A servo motor and a strain wave reducer must be joined on one axis and fixed in a robot's shoulder, with the reducer's grease kept in. The shoulder offers an 84 mm pilot bore in a ring 12 mm thick, with eight M5 threads on a 96 mm circle, inside a pocket 108 mm across; the reducer has a 107 mm flange with matching holes and a rear register 66.96 mm across and 3 mm high; the motor has a 50 mm pilot 2.5 mm high, four M5 holes on a 70 mm circle and a shaft 30 mm long that must enter the reducer by about 14 mm. The reducer's housing reacts 157 N m at peak; the motor is rated at 1.27 N m, and at that peak it reacts at least 157 / 100 = 1.57 N m; 100 are made a year.

Every locating face is round and shares one axis, so this is a turned ring in 6061, drilled and tapped on the mill. A spigot 83.96 mm across and 4 mm high centres it in the shoulder. The flange above is 107 mm across and 12 mm thick. Together they are 16 mm, which leaves 30 − 16 = 14 mm of motor shaft in the reducer.

The motor's pilot sits in a 50 mm bore. The reducer's register drops into a 67 mm recess 3.3 mm deep, with a step round it for an O-ring of 1.5 mm cord. The step is 1.15 mm deep, so the ring is squeezed by 23%. The motor's M5 threads are blind, 8.5 mm deep, so that no grease escapes along them. The motor's flange has no ring, so it is bedded in liquid gasket on the spigot's end, and the motor's own shaft seal closes the middle.

Eight long screws pass through reducer and adapter into the shoulder. Each carries 157 / (8 × 0.048) = 410 N across, which its clamping friction holds.

The model, in build123d:

```python
"""J2 adapter."""

from functools import cache
from typing import NamedTuple
from build123d import *

DOWN = (Align.CENTER, Align.CENTER, Align.MAX)
PITCH = {3: 0.5, 4: 0.7, 5: 0.8, 6: 1, 8: 1.25, 10: 1.5, 12: 1.75, 16: 2}
TAP_DRILL = {3: 2.5, 4: 3.3, 5: 4.2, 6: 5, 8: 6.8, 10: 8.5, 12: 10.2, 16: 14}
CLEARANCE = {3: 3.4, 4: 4.5, 5: 5.5, 6: 6.6, 8: 9, 10: 11}
RUN_OUT = 2.5  # pitches of drilled hole under a blind thread
LEAD = 0.5  # lead-in chamfer of bores and spigots
SLIP = 0.04  # play of a spigot in its bore
FLIP = Rot(180, 0, 0)


def bolt_circle(at, pcd, count, start=0):
    return [at * Rot(0, 0, start + 360 * k / count) * Pos(pcd / 2, 0) for k in range(count)]


class Holes(NamedTuple):
    """Like holes: their mouths, with z out of the metal. head is a counterbore (d, depth) or a countersink (d,)."""
    at: list
    d: float
    depth: float
    kind: str = "drill"
    blind: bool = False
    head: tuple = ()
    pitch: float = 0


def clear(at, screw, depth, head=()):
    return Holes(at, CLEARANCE[screw], depth, head=head)


def tapped(at, screw, depth, blind=False, pitch=0):
    return Holes(at, screw, depth, "tap", blind, pitch=pitch or PITCH[screw])


def core_drill(holes):
    """Diameter and full depth of the drilled hole that is then tapped or reamed."""
    if holes.kind == "tap":
        return TAP_DRILL[holes.d] if holes.pitch == PITCH.get(holes.d) else holes.d - holes.pitch, holes.depth + RUN_OUT * holes.pitch * holes.blind
    return (round(holes.d - 0.2, 1), holes.depth + holes.blind) if holes.kind == "ream" else (holes.d, holes.depth)


def cut_holes(*patterns):
    for holes in patterns:
        with Locations(*holes.at):
            Cylinder(holes.d / 2, holes.depth, align=DOWN, mode=Mode.SUBTRACT)
            if holes.blind and holes.kind in ("tap", "ream"):
                d, depth = core_drill(holes)
                Cylinder(d / 2, depth, align=DOWN, mode=Mode.SUBTRACT)
            if len(holes.head) == 2:
                Cylinder(holes.head[0] / 2, holes.head[1], align=DOWN, mode=Mode.SUBTRACT)
            elif holes.head:
                Cone(0, holes.head[0] / 2, holes.head[0] / 2, align=DOWN, mode=Mode.SUBTRACT)


def revolved(profile, at=Location(), mode=Mode.ADD):
    """Revolves (radius, z) points about the z axis of a place."""
    with BuildPart(mode=Mode.PRIVATE) as round_body:
        with BuildSketch(Plane.XZ):
            with BuildLine():
                Polyline(*profile, close=True)
            make_face()
        revolve(axis=Axis.Z)
    add(at * round_body.part, mode=mode)


class Motor(NamedTuple):
    """AC servo with brake and absolute encoder. Its flange face is z = 0, its shaft points up, and its sockets lie on its +y side."""
    watts: int
    torque: float
    brake_torque: float
    square: float
    flange: float
    pilot: float
    pcd: float
    screw: int
    shaft: float
    shaft_length: float
    stator: float
    brake: float
    encoder: float
    grams: int

    @property
    def length(self):
        return self.stator + self.brake + self.encoder


MOTOR_400 = Motor(400, 1.27, 1.3, 60, 7, 50, 70, 5, 14, 30, 62, 28, 18, 1500)


def motor_screws(motor, at=Location()):
    """Four screws on the large frames, two on the small ones."""
    return bolt_circle(at, motor.pcd, 4 if motor.square == 60 else 2, 45)


class CupUnit(NamedTuple):
    """Strain wave unit whose wave generator sits on a motor's or a pulley's shaft. z = 0 is its seat, and the output looks up."""
    size: int
    ratio: int
    rated: float
    peak: float
    outline: tuple  # of the housing, (radius, z) from below
    pcd: float
    count: int
    screw: int
    screw_z: tuple  # from where the heads bear to the flange's other face
    cup: float
    cup_z: tuple
    out_d: float
    out_z: float
    out_pcd: float
    out_count: int
    out_screw: int
    shaft: float
    grams: tuple

    @property
    def radius(self):
        return max(self.outline)[0]


J2_UNIT = CupUnit(25, 100, 67, 157, ((33.48, -3), (33.48, 0), (53.5, 0), (53.5, 18), (43, 18), (43, 41)), 96, 8, 5, (18, 0), 62, (4, 20), 63, 44, 42, 8, 6, 14, (900, 440, 160))


def cup_screws(unit, at=Location()):
    return bolt_circle(at, unit.pcd, unit.count)


J2_PILOT = 84
ADAPTER_T, ADAPTER_SPIGOT, ORING = 12, 4, (67, 1.5, 1.15, 71.2)  # ring: bore, cord, depth and diameter of its seat
J2_ADAPTER_OUTER = [(J2_PILOT / 2 - LEAD, 0), ((J2_PILOT - SLIP) / 2, LEAD), ((J2_PILOT - SLIP) / 2, ADAPTER_SPIGOT), (J2_UNIT.radius, ADAPTER_SPIGOT), (J2_UNIT.radius, ADAPTER_SPIGOT + ADAPTER_T)]
J2_ADAPTER_TOP = ADAPTER_SPIGOT + ADAPTER_T
J2_ADAPTER_INNER = [(ORING[3] / 2, J2_ADAPTER_TOP), (ORING[3] / 2, J2_ADAPTER_TOP - ORING[2]), (ORING[0] / 2, J2_ADAPTER_TOP - ORING[2]), (ORING[0] / 2, J2_ADAPTER_TOP - 3.3), (MOTOR_400.pilot / 2, J2_ADAPTER_TOP - 3.3), (MOTOR_400.pilot / 2, LEAD), (MOTOR_400.pilot / 2 + LEAD, 0)]
J2_ADAPTER_HOLES = clear(cup_screws(J2_UNIT, Pos(0, 0, ADAPTER_SPIGOT) * FLIP * Rot(0, 0, 22.5)), J2_UNIT.screw, ADAPTER_T), tapped(motor_screws(MOTOR_400, FLIP), MOTOR_400.screw, 8.5, True)


@cache
def make_j2_adapter():
    with BuildPart() as adapter:
        revolved(J2_ADAPTER_OUTER + J2_ADAPTER_INNER)
        cut_holes(*J2_ADAPTER_HOLES)
    return adapter.part


result = make_j2_adapter()
```
